This piece holds the elbow servo of a worn arm brace ahead of the upper-arm bar. Take the servo's output axis as origin, x toward the hand, y forward.

The servo's case, 46 × 24 mm, is centred at x = -5 and passes through the bracket's plane. Its ears lie on the outer face, with M3 holes at x = -33.5 and 23.5, y = ±6. The bar offers a parallel flat seat, x from -18 to 26 and y from -94 to -70, with M4 threads at x = -12 and 20, y = -89 and -75.

A 16 mm buffer on an M5 screw must be clamped anywhere from x = -4.6 to 13.0 at y = -24. It takes 450 N, 13 mm above the outer face, when the servo stalls at 9 N m. The rod can load the shaft with 265 N. The servo must come out without removing the bracket. Ten a year, indoors.

All the mounting faces are parallel, so a flat plate does the job: 5052-H32 aluminium, 4 mm thick, laser cut, with the ear holes drilled.

It is a fork. The mouth is 47 mm wide and open to the front, so the servo slides in and out past two prongs of 11.5 mm. Behind the servo the plate narrows to a foot 52 mm long, which covers the seat and its four screws.

The buffer's screw runs in a slot of 22.6 × 5.5 mm, with 8.8 mm of plate between it and the servo's mouth.

The buffer's force is the hard case, because it acts outside the plate: 450 N × 15 mm to the plate's middle is 6.8 N m of bending out of plane. I estimate 155 MPa at the rim of an ear hole, against a yield of 193 MPa. That margin is thin, so the first piece is tested at stall.

The model, in FreeCAD:

```python
"""Motor bracket. A flat fork round the servo, with the crank's axis as its origin; its foot lies on the upper bar's seat."""

import math
import FreeCAD as App
import Part
from FreeCAD import Vector

ELBOW_RANGE = 120
FLEXION_LEAST = 75
UPPER_BAR_L = 224
SERVO_AT = (-82, 202)  # the crank's axis measured from the elbow's: y backward, z toward the shoulder
CRANK_L = 105
ROD_L = 240
LUG_AT = (84, 19)  # the forearm pin, below and ahead of the elbow's axis: set forward, it gives the rod a lever on the straight arm
HUB_TIP_R = 5
HUB_TAIL = 130
BUFFER_BACK = 24
BUFFER_D = 16
BUFFER_THREAD = 5
BRACKET_T = 4
BRACKET_L = 70
BRACKET_FOOT = 52
BRACKET_CORNER = 5
BRACKET_TAPER = (16, 42)  # behind the crank's axis: where the fork narrows to the foot
BRACKET_SEAT, BRACKET_SCREWS = (24, 44), (14, 32)  # across and along the bar
ELBOW_SERVO = dict(length=46, width=24, ears=66, ear_t=3, pitch=(57, 12), hole=3.4, up=8, down=35, axis=18, collar=(16, 1.5), lead=19)
CLEAR = {3: 3.4, 4: 4.5, 5: 5.5}  # clearance holes


def polar(r, angle):
    return Vector(r * math.cos(math.radians(angle)), r * math.sin(math.radians(angle)), 0)


def grid(along_x, along_y):
    return [(i * along_x / 2, k * along_y / 2) for i in (-1, 1) for k in (-1, 1)]


def linkage(flexion):
    """The crank's and the rod's directions from the arm's axis, and the crank pin and the forearm pin as (down, forward)."""
    a = Vector(-SERVO_AT[1], -SERVO_AT[0], 0)
    c = App.Rotation(Vector(0, 0, 1), flexion).multVec(Vector(LUG_AT[0], LUG_AT[1], 0))
    span = (c - a).Length
    crank = math.degrees(math.atan2((c - a).y, (c - a).x) + math.acos((CRANK_L ** 2 + span ** 2 - ROD_L ** 2) / (2 * CRANK_L * span)))
    b = a + polar(CRANK_L, crank)
    return crank, math.degrees(math.atan2((c - b).y, (c - b).x)), b, c


def buffer_at(flexion):
    """Where the buffer stands in its slot to stop the crank at this flexion of the elbow."""
    tail = polar(1, linkage(flexion)[0] + HUB_TAIL)
    return Vector(-(HUB_TIP_R + BUFFER_D / 2 + BUFFER_BACK * tail.x) / tail.y, -BUFFER_BACK, 0)


BRACKET_Z = UPPER_BAR_L - BRACKET_FOOT / 2
BRACKET_HOLES = [(y, BRACKET_Z + z) for y, z in grid(*BRACKET_SCREWS)]


def ear_holes(servo):
    return [(servo["axis"] - servo["length"] / 2 + x, y) for x, y in grid(*servo["pitch"])]


def rounded_polygon(corners):
    """A face from corners given as (x, y, radius)."""
    points = [Vector(x, y, 0) for x, y, r in corners]
    arcs = []
    for i, p in enumerate(points):
        r = corners[i][2]
        u = (points[i - 1] - p).normalize()
        v = (points[(i + 1) % len(points)] - p).normalize()
        half = u.getAngle(v) / 2
        setback = r / math.tan(half)
        middle_point = p + (u + v).normalize() * (r / math.sin(half) - r)
        arcs.append((p + u * setback, middle_point, p + v * setback))
    edges = []
    for i, arc in enumerate(arcs):
        edges.append(Part.LineSegment(arcs[i - 1][2], arc[0]).toShape())
        edges.append(Part.Arc(*arc).toShape())
    return Part.Face(Part.Wire(edges))


def slot(centre, overall, height):
    """A face with round ends, lying along x."""
    r = height / 2
    reach = overall / 2 - r
    a, b = centre + Vector(reach, -r, 0), centre + Vector(reach, r, 0)
    c, d = centre + Vector(-reach, r, 0), centre + Vector(-reach, -r, 0)
    return Part.Face(Part.Wire([
        Part.Arc(a, centre + Vector(reach + r, 0, 0), b).toShape(),
        Part.LineSegment(b, c).toShape(),
        Part.Arc(c, centre - Vector(reach + r, 0, 0), d).toShape(),
        Part.LineSegment(d, a).toShape(),
    ]))


length, width = ELBOW_SERVO["length"], ELBOW_SERVO["width"]
middle, foot, back = ELBOW_SERVO["axis"] - length / 2, SERVO_AT[1] - UPPER_BAR_L, SERVO_AT[0] - BRACKET_SEAT[0] / 2
top, bottom = middle - BRACKET_L / 2, middle + BRACKET_L / 2
start, end = buffer_at(FLEXION_LEAST), buffer_at(ELBOW_RANGE)

# the servo's opening, with half a millimetre of play
left, right, floor = middle - (length + 1) / 2, middle + (length + 1) / 2, -(width + 1) / 2
outline = rounded_polygon([
    (bottom, width / 2, BRACKET_CORNER),
    (right, width / 2, 1.5),
    (right, floor, 2),
    (left, floor, 2),
    (left, width / 2, 1.5),
    (top, width / 2, BRACKET_CORNER),
    (top, -BRACKET_TAPER[0], BRACKET_CORNER),
    (foot, -BRACKET_TAPER[1], BRACKET_CORNER),
    (foot, back, BRACKET_CORNER),
    (bottom, back, BRACKET_CORNER),
])
bracket = outline.extrude(Vector(0, 0, BRACKET_T))

buffer_slot = slot((start + end) * 0.5, end.x - start.x + BUFFER_THREAD, CLEAR[BUFFER_THREAD])
cuts = [buffer_slot.extrude(Vector(0, 0, BRACKET_T))]
for y, z in BRACKET_HOLES:
    cuts.append(Part.makeCylinder(CLEAR[4] / 2, BRACKET_T, Vector(SERVO_AT[1] - z, SERVO_AT[0] - y, 0)))
for x, y in ear_holes(ELBOW_SERVO):
    cuts.append(Part.makeCylinder(CLEAR[3] / 2, BRACKET_T, Vector(x, y, 0)))

result = bracket.cut(cuts)
Part.show(result)
```
